Under the circuit board of a plug-in control unit hang its speaker and two sockets. This part spaces the board from the unit's bottom plate and closes the edge all round.

Origin at the unit's centre, y to the rear. Outline of board and plate: a stadium of 85 x 43 mm.

- Sockets: 4 x 14 mm and 4.5 mm deep, at (±35.5, 0). Pin headers of the same outline come up to them from below, and need 0.3 mm of room all round.
- Speaker: 3.5 mm deep, 11 x 15 mm, at (22, -4).
- M2 x 14 screws pass down at (36.9, 9.9), (25.5, -18.1), (-23.0, 18.6) and (-34.0, -13.5). The other layers of the stack total 7.7 mm.
- Inserts: 3.1 mm across at those points, rising 1.5 mm above the bottom plate. Their flanges are 0.5 mm thick below it, and the screws must not stick out of them.

It carries the screws' clamping. Make 4,000 a year.

Screw length fixes the thickness. With 6 mm the stack is 13.7 mm, so a 14 mm screw ends 0.3 mm below the plate, inside the 0.5 mm flange. A 5 mm frame would let it stick out by 0.8 mm. Six millimetres also clears the deepest socket by 1.5 mm.

The screw's end has only 0.2 mm to spare in the flange, and extruded sheet of 6 mm may be 5% thin, or 0.3 mm; cast sheet varies more. Try the screws in the first stack from each batch of sheet. If they stick out, put M2 washers 0.3 mm thick under their heads, one for each 0.3 mm or part of it that shows. Cast sheet 1 mm thin would let them out by 0.8 mm and take three.

I cut the frame by laser from smoked acrylic, with no tool. The ring is 3 mm wide, and widens to 5.5 mm bosses at the screws with 1.5 mm blend radii.

The holes are 3.3 mm, so that the frame drops over the inserts and leaves 1.1 mm of wall in the boss. The laser cuts them along with the outline, as they are over half as wide as the sheet is deep. A drill could crack the thin walls beside them.

The boss at (36.9, 9.9) comes close to a socket. A window of 4.8 x 14.8 mm is therefore taken out round each socket. It gives 0.4 mm of room along the sides and leaves 0.86 mm of wall to that hole.

The model, in build123d:

```python
"""Lower frame."""

import math
from build123d import *

SIDES = (1, -1)  # left, right
CASE_L = 85
CASE_W = 43
LOWER_T = 6
FRAME_W = 3
END_X = (CASE_L - CASE_W) / 2
SCREW_R = 18.7
CASE_SCREWS = [(side * END_X + SCREW_R * math.cos(math.radians(a)), SCREW_R * math.sin(math.radians(a))) for side, a in ((1, 32), (1, -76), (-1, 96), (-1, 226))]
INSERT_ROOM = 3.3
FRAME_BOSS, FRAME_BLEND = 5.5, 1.5
DOCK_X = 35.5
DOCK_PITCH = 2
DOCK_WAYS = 7
DOCK_PLAY = 0.4  # round the docking headers, in the bottom plate and the lower frame


def case_outline():
    with BuildSketch() as outline:
        SlotOverall(CASE_L, CASE_W)
    return outline.sketch


def frame_outline(width):
    """A ring round the case's edge, widened at each screw."""
    with BuildSketch() as ring:
        add(case_outline())
        SlotOverall(CASE_L - 2 * width, CASE_W - 2 * width, mode=Mode.SUBTRACT)
        with Locations(*CASE_SCREWS):
            Circle(FRAME_BOSS / 2)
        fillet([v for v in ring.vertices() if any(abs(math.dist((v.X, v.Y), screw) - FRAME_BOSS / 2) < 0.01 for screw in CASE_SCREWS)], FRAME_BLEND)
    return ring.sketch


def dock_windows():
    """Room for the docking headers and their sockets"""
    with BuildSketch() as windows:
        with Locations(*[(s * DOCK_X, 0) for s in SIDES]):
            RectangleRounded(2 * DOCK_PITCH + 2 * DOCK_PLAY, DOCK_WAYS * DOCK_PITCH + 2 * DOCK_PLAY, 0.6)
    return windows.sketch


with BuildPart() as frame:
    with BuildSketch():
        add(frame_outline(FRAME_W))
        add(dock_windows(), mode=Mode.SUBTRACT)
    extrude(amount=LOWER_T)
    with Locations(*CASE_SCREWS):
        Hole(INSERT_ROOM / 2)

result = frame.part
```
